This is the axle of a prosthetic elbow, and it also clamps the joint's friction bushes.

Work from the middle plane of the forearm's 4 mm steel plate, which has an 8 mm bore. On each side lies a plastic bush, 8 mm bore, from 2 to 10 mm. In front, two disc springs, 16 mm outside and 8.2 inside, fill the next 1.54 mm when pressed; the outermost touches your part with its outer edge. At the back come an M6 washer, 1.6 mm thick, and an M6 lock nut, up to 8 mm high.

The springs press with 360 N. A locked elbow at 10 N m puts 417 N across the pin at the plate. The bushes wear, and the nut must still draw up by 1 mm. The head has a space 24 mm wide, and a flat screwdriver must hold it while the nut is turned. Sweat can get in. Sixty are made each year.

The pin has to be a bearing between the bushes and a tie bolt outside them. Turned 303 stainless does both and stands sweat.

The bearing part is 7.95 mm in diameter, 0.05 mm under the bores. The 417 N is shared by two sections, 417 / (2 x 49.6 mm²) = 4.2 MPa, so the bores and not strength set this size.

This part is 20.5 mm long. It ends about 1 mm inside the rear bush, so the nut can follow wear without clamping on the shoulder. A 4.6 mm relief follows, where 360 N makes 22 MPa, and then 10 mm of M6 thread. The tip passes the nut by at least 0.8 mm, so the thread fills its locking ring.

The head is 17 mm across because the outer spring bears at 16 mm. It is domed, 3 mm high, with a 1.5 mm slot to hold it.

CAD program (CadQuery, mm):

```python
"""Elbow pin. Z = 0 is the head's underside, 11.54 in front of the plate's middle plane; the shank runs back along -Z."""

import math

import cadquery as cq

PLAY = 0.05  # running fits, off the shaft
LEAD = 0.4  # lead-in chamfers
PIVOT_SLOT = 1.5
DOME_SHARE, SLOT_SHARE = 0.5, 0.6  # of a head's height
RELIEF = {12: (9.8, 2.5), 6: (4.6, 1.5), 4: (3, 1.2)}  # where a thread meets a shoulder: diameter, width
ELBOW_PIN_D, ELBOW_PIN_SHOULDER, ELBOW_PIN_LONG, ELBOW_THREAD, ELBOW_HEAD_D, ELBOW_HEAD_H = 8, 20.5, 32, 6, 17, 3


def slotted_screw(head_d, head_h, slot, steps):
    """A domed screw; steps: the shank's diameters, each with the depth that it reaches."""
    rise = DOME_SHARE * head_h
    dome_r = ((head_d / 2) ** 2 + rise**2) / (2 * rise)
    on_dome = (head_d / 4, head_h - dome_r + math.sqrt(dome_r**2 - (head_d / 4) ** 2))
    screw = (
        cq.Workplane("XZ")
        .lineTo(head_d / 2, 0)
        .lineTo(head_d / 2, head_h - rise)
        .threePointArc(on_dome, (0, head_h))
        .close()
        .revolve(360, (0, 0, 0), (0, 1, 0))
    )
    for (_, start), (d, end) in zip([(0, 0), *steps], steps):
        screw = screw.union(cq.Workplane("XY", origin=(0, 0, -start)).circle(d / 2).extrude(start - end))
    screw = screw.faces("<Z").edges().chamfer(LEAD)
    cutter = cq.Workplane("XY", origin=(0, 0, (1 - SLOT_SHARE) * head_h)).box(
        2 * head_d, slot, head_h, centered=(True, True, False)
    )
    return screw.cut(cutter)


head_d = ELBOW_HEAD_D
head_h = ELBOW_HEAD_H
slot = PIVOT_SLOT
shoulder_d = ELBOW_PIN_D - PLAY
shoulder = ELBOW_PIN_SHOULDER
thread = ELBOW_THREAD
long = ELBOW_PIN_LONG

neck, wide = RELIEF[thread]

result = slotted_screw(head_d, head_h, slot, [(shoulder_d, shoulder), (neck, shoulder + wide), (thread, long)])
```
